- Bottom flange of a cabinet's rear section. It fixes about 20 kg of sheet metal and air equipment to a steel deck and carries no other machine load.
- Datum: centre line x = 0; y measured back from the whole cabinet's front; deck top z = 0.
- Deck: M6 threads at x ±203, y 935 and 1,080. The screws must be reachable from outside with the cabinet closed.
- Cabinet walls: 2 mm sheet standing on the sill and welded to it, outer faces at x ±190 and y 1,120, with 28 mm chamfers at the rear corners.
- The neighbouring section ends at y 919.5 and stays separate.
- The front must be open: the sole of the machine's pedestal, a 15 mm plate on the deck, spans x ±170 there and reaches back to y 990. Cables pass above it.
- People walk past the rear corners.
- 300 a year; dry hall.

The screws have to be outside the walls, so the section needs a flange that stands out all round. Folding it from the wall sheet would mean cutting and closing it at each chamfered corner. A separate flat sill avoids that.

It is a U of 3 mm DC01, laser-cut and open toward the front. The band is 43 mm wide: 25 mm outside the walls for the screws and 18 mm inside for the weld and for stiffness. The inner corners are cut at 45° to follow the chamfers. The inner edges, at x ±172, clear the pedestal's sole by 2 mm on each side, so the band can't grow inward there.

Four Ø6.6 holes lie 13 mm from the wall. An M6 button head of Ø10.5 leaves nearly 8 mm there for a key. Outside the holes nearly 9 mm remain to the edge.

The outer corners have a radius of 45 mm, so that nobody catches a leg on them. The front ends stop at y 920.5, 1 mm from the next section. The cut edges are drawn square; 0.3 mm is ground off them before welding. The sill is painted with the cabinet.

The model, in FreeCAD:

```python
"""Rear sill."""

import FreeCAD as App
import Part
from FreeCAD import Vector

CLEARANCE = {3: 3.4, 4: 4.5, 5: 5.5, 6: 6.6, 8: 9, 10: 11, 16: 17.5}
CAB_W = 380
CAB_L = 1120
SEAM_Y, SEAM = (708, 920), 1
SILL_T, SILL_OUT, SILL_IN = 3, 25, 18
SILL_SCREW_X = 203
REAR_SILL_Y = (935, 1080)


def mirrored(half):
    """The right half of an outline, and its mirror image."""
    return half + [(-x, y) for x, y in reversed(half) if x]


def slab(points, height):
    """Extrudes an outline along the z axis."""
    outline = Part.makePolygon([Vector(x, y, 0) for x, y in points + points[:1]])
    return Part.Face(outline).extrude(Vector(0, 0, height))


def sill_screws(rows, z):
    return [Vector(side * SILL_SCREW_X, y, z) for side in (-1, 1) for y in rows]


HALF = CAB_W / 2
REAR_START = SEAM_Y[1] + SEAM / 2

out, inner = HALF + SILL_OUT, HALF - SILL_IN
sill = slab(mirrored([(inner - 20, CAB_L - SILL_IN), (inner, CAB_L - SILL_IN - 20), (inner, REAR_START), (out, REAR_START), (out, CAB_L + SILL_OUT)]), SILL_T)

# Round the two outer rear corners
rear_corners = [e for e in sill.Edges if e.BoundBox.ZLength > SILL_T / 2 and e.CenterOfMass.y > CAB_L + SILL_OUT - 0.01]
sill = sill.makeFillet(45, rear_corners)

holes = [Part.makeCylinder(CLEARANCE[6] / 2, SILL_T, place, Vector(0, 0, -1)) for place in sill_screws(REAR_SILL_Y, SILL_T)]
sill = sill.cut(holes)

result = sill
Part.show(result)
```
